The rod between a valve's pilot and its drive screw slides through the packing and must not turn. Its two end faces are 442.75 mm apart. Take the lower one as datum.

Each neighbour enters with a 33.97 mm spigot, 42 mm long, held by a 16 mm dowel 45 mm long, 21 mm from the end face. The packing has a 48 mm bore and, over the 104 mm stroke, wipes the rod from 61 to 225 mm. Below it a bush of 48.5 mm guides the rod. A two-part clamp, 35 mm high with jaws 40 mm apart, grips it at 302.75 and stops it from turning. The top end enters a 50 mm bore when the valve opens.

Thrust and pull reach 77 kN, with 354 Nm of torque. Steam up to 350 °C on the lower end. Our lathe takes only 300 mm of length. 300 a year.

At 443 mm the rod is too long for the lathe, so I keep it a plain cylinder: 13Cr stainless bar, drilled and milled, hardened to 30 HRC and ground to 48 mm. The grinding also gives the packing a smooth surface.

Each end has a 34 mm socket, 48 mm deep, so the spigot stops on its shoulder and not on the socket's floor. The end rings carry the closing thrust. At a pin hole about 670 mm² are left, or 115 MPa at 77 kN.

The dowel holes are 15.99 mm for a press fit. The lower one stays below the packing at every lift. The dowels are shorter than the rod is thick, so their ends can sit below the surface.

Two flats 40 mm apart take the clamp. They are 35.2 mm high, and their ends also hold the clamp at its height. A slim 1 mm lead-in at the top helps the rod into the bush and the 50 mm bore.

CAD program (FreeCAD, mm):

```python
"""Stem."""

import math

import FreeCAD as App
import Part
from FreeCAD import Vector

FLANGE_D = 485
NECK_TOP = 335
JOINT_GAP = 4
CONE = math.tan(math.radians(30))
PILOT_LIFT, DISC_LIFT = 12, 92
STROKE = PILOT_LIFT + DISC_LIFT
BOX_BOTTOM = 24
STEM_D, STEM_TOP, STEM_LEAD_IN = 48, 352, 1
SOCKET_D = 34
SOCKET_L = 48
PIN_D = 16
PIN_AT = 21
PIN_HOLE = PIN_D - 0.01  # a press fit for the m6 pin
BUSH_HEAD = 16
BUSH_BORE = STEM_D + 0.5
BACKSEAT_H = 5
CLAMP_Z = 212
CLAMP_H = 35
FLATS = 40
AXIS_Z = FLANGE_D / 2
BONNET_Z = AXIS_Z + NECK_TOP + JOINT_GAP
BUSH_Z = BONNET_Z + BOX_BOTTOM
STEM_Z = BUSH_Z - BUSH_HEAD + BACKSEAT_H + (BUSH_BORE - STEM_D) / 2 - STROKE
SCREW_Z = BONNET_Z + STEM_TOP
STEM_L = SCREW_Z - STEM_Z
FLATS_Z = BONNET_Z + CLAMP_Z - STEM_Z

r = STEM_D / 2
lead_in_l = STEM_LEAD_IN / CONE
stem = Part.makeCylinder(r, STEM_L - lead_in_l).fuse(
    Part.makeCone(r, r - STEM_LEAD_IN, lead_in_l, Vector(0, 0, STEM_L - lead_in_l))
)
sockets = [
    Part.makeCylinder(SOCKET_D / 2, SOCKET_L, Vector(0, 0, z))
    for z in (0, STEM_L - SOCKET_L)
]
pin_holes = [
    Part.makeCylinder(PIN_HOLE / 2, 2 * STEM_D, Vector(-STEM_D, 0, z), Vector(1, 0, 0))
    for z in (PIN_AT, STEM_L - PIN_AT)
]
flats = [
    Part.makeBox(STEM_D, 10, CLAMP_H + 0.2, Vector(-STEM_D / 2, y, FLATS_Z - 0.1))
    for y in (-FLATS / 2 - 10, FLATS / 2)
]

result = stem.cut(sockets).cut(pin_holes).cut(flats).removeSplitter()
Part.show(result)
```
